- Piston rod of a 12 mm air cylinder whose piston carries a ring magnet, read by switches outside. One per product, 3,000 a year.
- Datum: the rod's front end.
- Front: a spool 9.7 long is clamped on the end face by a countersunk M4 x 16 screw at 1 N m. The rod must be held against turning meanwhile.
- Slides in a 6.05 bearing and a 6 mm lip seal, lips 5.7 free. The seal is pushed on over the front end.
- Rear: a brass holder begins 96.5 behind the datum, with a socket 6.05 across and 2 deep, then a 4 mm hole. A piston follows, its rear face at 108.7, countersunk 60° to 5.2. The rod must hold both for good.
- At 0.7 MPa it pushes 79 N and pulls 59 N.

Carbon steel would draw off the magnet's field before it reached the switches, so this rod is stainless 304, turned, ground to 5.97 mm and polished for the seal.

The shoulder lies at 98.5 mm, on the floor of the holder's socket. From there a 3.97 mm tail passes through holder and piston, and its end is spun out into the countersink. That takes no nut and no length. The pull stresses the tail by only 59 / 12.4 = 5 MPa.

At the front there is an M4 thread, 8 mm deep; the screw reaches 6.4. Two flats, 5 mm across, take a spanner. On the full diameter their edges would scrape the seal, so the first 2.8 mm is turned down to 5.6, inside the free lips, with a ramp up to full size. The flats leave only 0.5 mm beside the thread, which is why the screw is kept to 1 N m.

CAD program (CadQuery, mm):

```python
"""Magnet rod. Stainless, so that it doesn't draw off the magnet's field."""

import math
import cadquery as cq

STROKE = 75
LEAD_IN = 0.3  # chamfer on the shoulder; the front end and the thread's mouth have smaller ones of their own
THREAD, PITCH = 4, 0.7  # ISO metric thread
DRILL_POINT = 140
BODY_L = 147
FRONT_CLIP = 3
COVER_L = 16
BUMPER_OUT = 2
BUMPER_Y = BODY_L - FRONT_CLIP - COVER_L - BUMPER_OUT
ROD_D = 5.97
ROD_TAP_DEEP, ROD_TAP_LEAD, ROD_FLATS, ROD_FLATS_L = 8, 0.15, 5, 2.8
ROD_END_D, ROD_END_BREAK, ROD_RAMP = 5.6, 0.1, 0.5  # the end is turned down, so that the flats' edges pass under the seal's lips
OVERTRAVEL = 0.5  # past the stroke, until the bumpers are met
HOLDER_L = 7.2
HOLDER_SOCKET = 2
HOLDER_Y = BUMPER_Y - STROKE - OVERTRAVEL
PISTON_L = 4.5
PISTON_BOSS = 0.5
SPIGOT_D = 3.97
FLARE_D, FLARE_ANGLE = 5.2, 60  # the rod's end is spun out into the piston's countersink
ROD_SHOULDER = BODY_L - HOLDER_Y + HOLDER_SOCKET
ROD_L = BODY_L - HOLDER_Y + HOLDER_L + PISTON_L + PISTON_BOSS


def turned(points):
    """A solid of revolution about z from (diameter, z) points."""
    return (
        cq.Workplane("XZ")
        .polyline([(d / 2, z) for d, z in points])
        .close()
        .revolve(360, (0, 0), (0, 1))
    )


def point_of(d):
    return d / 2 / math.tan(math.radians(DRILL_POINT / 2))


core = THREAD - PITCH
drilled = ROD_TAP_DEEP + 1.5 * PITCH + 0.02
flare = (FLARE_D - SPIGOT_D) / 2 / math.tan(math.radians(FLARE_ANGLE / 2))

# The tapped front end lies on z = 0
rod = turned([
    (0, 0),
    (ROD_END_D - 2 * ROD_END_BREAK, 0),
    (ROD_END_D, ROD_END_BREAK),
    (ROD_END_D, ROD_FLATS_L),
    (ROD_D, ROD_FLATS_L + ROD_RAMP),
    (ROD_D, ROD_SHOULDER - LEAD_IN),
    (ROD_D - 2 * LEAD_IN, ROD_SHOULDER),
    (SPIGOT_D, ROD_SHOULDER),
    (SPIGOT_D, ROD_L - flare),
    (FLARE_D, ROD_L),
    (0, ROD_L),
])

tapped = turned([
    (0, 0),
    (THREAD + 2 * ROD_TAP_LEAD, 0),
    (THREAD, ROD_TAP_LEAD),
    (THREAD, ROD_TAP_DEEP),
    (core, ROD_TAP_DEEP),
    (core, drilled),
    (0, drilled + point_of(core)),
])

flats = (
    cq.Workplane("XY")
    .pushPoints([(0, s * (ROD_FLATS + 1) / 2) for s in (-1, 1)])
    .rect(ROD_D, 1)
    .extrude(ROD_FLATS_L)
)

result = rod.cut(tapped).cut(flats)
```
